- Foundation of a vacuum linear stage: joins rail, end plates and chamber plate. 150 a year.
- Datum: centre of the mounting face; x along, z up.
- Chamber plate: M4 screws pass at x ±58 and ±95, y ±12.
- Steel rail on top, at z 12: M4 at (±77, ±12), (±58, 0), (±19, ±12); pressed 3 mm dowels at (±86, −12), which stand in slots along x in the rail.
- End plates at x ±113: M4 at y ±23.5 and pressed 3 mm dowels at y ±15, all at z 6.
- Wheels pass outside y ±30, down to z 10.2.
- Switch tray, 180 long, slides in from +y up to y 16; M3 at x ±85.5, z 7.
- Wire clip: M2 at x 96.5, z 7.5, on the back face, y 28.
- A stall can push both end plates outward with 480 N, 30 above the datum.
- 10⁻⁷ hPa, 120 °C bake; no trapped air; keep it light.
- All screws in the base's threads are drilled along their axes, to vent the holes.

Nothing here needs steel, and mass counts, so the base is 6061-T6. In the bake it outgrows the steel rail by about 0.12 mm at each dowel, which the rail's slots allow. At 150 a year it is milled from plate: an extrusion die would not pay for 34 m of section.

The body is 226 × 56 × 12 mm, which leaves 2 mm to the wheels on each side. A rebate in the back, 188 mm long and reaching in to y 16, takes the tray. Three pockets with 3.5 mm floors save mass. They open into the rebate, so they hold no air. Their corners are 3.5 mm for a sturdy cutter.

The rail's M4 threads go right through. The chamber plate closes them below, so they vent through their drilled screws, as the blind threads do. Dowel seats are 2.98 mm for a press fit. The end dowel holes are blind, so 2 mm vents lead down from them to the mounting face. The chamber plate would seal those vents and the rail's dowel holes. Four grooves, 5 wide and 0.5 deep, carry the air out to the back.

CAD program (build123d, mm):

```python
"""Base."""

from build123d import *

PITCH = {2: 0.4, 3: 0.5, 4: 0.7, 5: 0.8}  # ISO metric coarse
TAP_DRILL = {2: 1.6, 3: 2.5, 4: 3.3}
CLEAR = {2: 2.4, 3: 3.4, 4: 4.5}
EDGE = 0.4  # chamfer of outside edges
LEAD_IN = 0.3  # chamfer of the dowels' bores
RUN_OUT = 3.5  # pitches that a blind hole is drilled past its thread
DOWEL_SEAT_D = 2.98
DOWEL_HOLE_H = 9
VENT_D = 2  # lets the air out of a blind hole
BASE_L, BODY_W, BASE_H = 226, 56, 12
BASE_END = BASE_L / 2
ROW_Y = 12
MOUNT_HOLES = [(s * x, t * ROW_Y) for x in (58, 95) for s in (-1, 1) for t in (-1, 1)]  # M4, to the chamber's plate
RAIL_SCREWS = [(s * x, y) for x, rows in ((77, (-ROW_Y, ROW_Y)), (58, (0,)), (19, (-ROW_Y, ROW_Y))) for s in (-1, 1) for y in rows]
RAIL_DOWELS = [(s * 86, -ROW_Y) for s in (-1, 1)]
END_SCREW_Y, END_DOWEL_Y, END_HOLE_Z, END_TAP_H = 23.5, 15, 6, 11  # M4 and dowels
BASE_VENTS = [(s * (BASE_END - DOWEL_HOLE_H + VENT_D), t * END_DOWEL_Y) for s in (-1, 1) for t in (-1, 1)]
VENT_GROOVES, VENT_GROOVE_W, VENT_GROOVE_H = RAIL_DOWELS + [(x, y) for x, y in BASE_VENTS if y < 0], 5, 0.5  # across the mounting face, from the dowels' holes to the open back
REBATE_X, REBATE_Y = 94, 16  # along the back, for the switch tray
BASE_POCKET_X, BASE_POCKET_Y, BASE_FLOOR = [(-52, -24), (-14, 14), (24, 52)], -22, 3.5  # lightening pockets, vented to the back
CORNER_R = 3.5  # inside corners of pockets
TRAY_X = 90
TRAY_BLOCK_L = 9
TRAY_SCREW_Z = 7
TRAY_TAP_H = 6
TRAY_SCREWS_X = [s * (TRAY_X - TRAY_BLOCK_L / 2) for s in (-1, 1)]
BASE_CLIP_X, BASE_CLIP_Z, BASE_CLIP_TAP_H = 96.5, 7.5, 3.5  # holds the limit wires against the base's back, under the wheels' lane
UP = (Align.CENTER, Align.CENTER, Align.MIN)
DOWN = (Align.CENTER, Align.CENTER, Align.MAX)


def face_at(x, y, z, way):
    """A place whose z runs along the stage (way 1 or -1) and whose y is up."""
    return Location(Plane((x, y, z), x_dir=(0, way, 0), z_dir=(way, 0, 0)))


def from_back(x, y, z):
    """A place on a face that looks toward +y."""
    return Location((x, y, z), (-90, 0, 0))


def span(xs, ys, radius=0):
    """A rectangle between two x and two y."""
    with BuildSketch() as sketch:
        with Locations((sum(xs) / 2, sum(ys) / 2)):
            Rectangle(abs(xs[1] - xs[0]), abs(ys[1] - ys[0]))
        if radius:
            fillet(sketch.vertices(), radius)
    return sketch.sketch


def tapped(d, depth, drilled=None):
    """The room of a tapped hole under z = 0: the thread, then the tap drill's run-out."""
    with BuildPart() as hole:
        Cylinder(d / 2, depth, align=DOWN)
        Cylinder(TAP_DRILL[d] / 2, drilled or depth + RUN_OUT * PITCH[d], align=DOWN)
    return hole.part


def bore(d, depth):
    """The room of a bore under z = 0, with its lead-in."""
    with BuildPart() as hole:
        Cylinder(d / 2, depth, align=DOWN)
        Cone(d / 2, d / 2 + LEAD_IN, LEAD_IN, align=DOWN)
    return hole.part


def base_outline():
    with BuildSketch() as sketch:
        Rectangle(BASE_L, BODY_W)
        add(span((-REBATE_X, REBATE_X), (REBATE_Y, BODY_W), CORNER_R), mode=Mode.SUBTRACT)
    return sketch.sketch


def base_pockets():
    """Each is open toward the rebate."""
    return [(xs, (BASE_POCKET_Y, REBATE_Y + 2 * CORNER_R)) for xs in BASE_POCKET_X]


with BuildPart() as base:
    extrude(base_outline(), BASE_H)
    chamfer(base.edges().filter_by(Plane.XY), EDGE)
    with BuildSketch(Plane.XY.offset(BASE_FLOOR)):
        for xs, ys in base_pockets():
            add(span(xs, ys, CORNER_R))
    extrude(amount=BASE_H, mode=Mode.SUBTRACT)
    for spots, d in ((MOUNT_HOLES, CLEAR[4]), (RAIL_SCREWS, 4)):
        with Locations(*spots):
            Hole(d / 2)
    with Locations(*[from_back(x, REBATE_Y, TRAY_SCREW_Z) for x in TRAY_SCREWS_X]):
        add(tapped(3, TRAY_TAP_H), mode=Mode.SUBTRACT)
    with Locations(*[(x, y, BASE_H) for x, y in RAIL_DOWELS]):
        add(bore(DOWEL_SEAT_D, BASE_H), mode=Mode.SUBTRACT)
    for way in (-1, 1):
        with Locations(face_at(way * BASE_END, 0, END_HOLE_Z, way)):
            with Locations((-END_SCREW_Y, 0), (END_SCREW_Y, 0)):
                add(tapped(4, END_TAP_H), mode=Mode.SUBTRACT)
            with Locations((-END_DOWEL_Y, 0), (END_DOWEL_Y, 0)):
                add(bore(DOWEL_SEAT_D, DOWEL_HOLE_H), mode=Mode.SUBTRACT)
    with Locations(*BASE_VENTS):
        Cylinder(VENT_D / 2, END_HOLE_Z, align=UP, mode=Mode.SUBTRACT)
    with BuildSketch():
        for x, y in VENT_GROOVES:
            with Locations((x, (y + BODY_W) / 2)):
                SlotCenterToCenter(BODY_W - y, VENT_GROOVE_W, rotation=90)
    extrude(amount=VENT_GROOVE_H, mode=Mode.SUBTRACT)
    with Locations(from_back(BASE_CLIP_X, BODY_W / 2, BASE_CLIP_Z)):
        add(tapped(2, BASE_CLIP_TAP_H), mode=Mode.SUBTRACT)

result = base.part
```
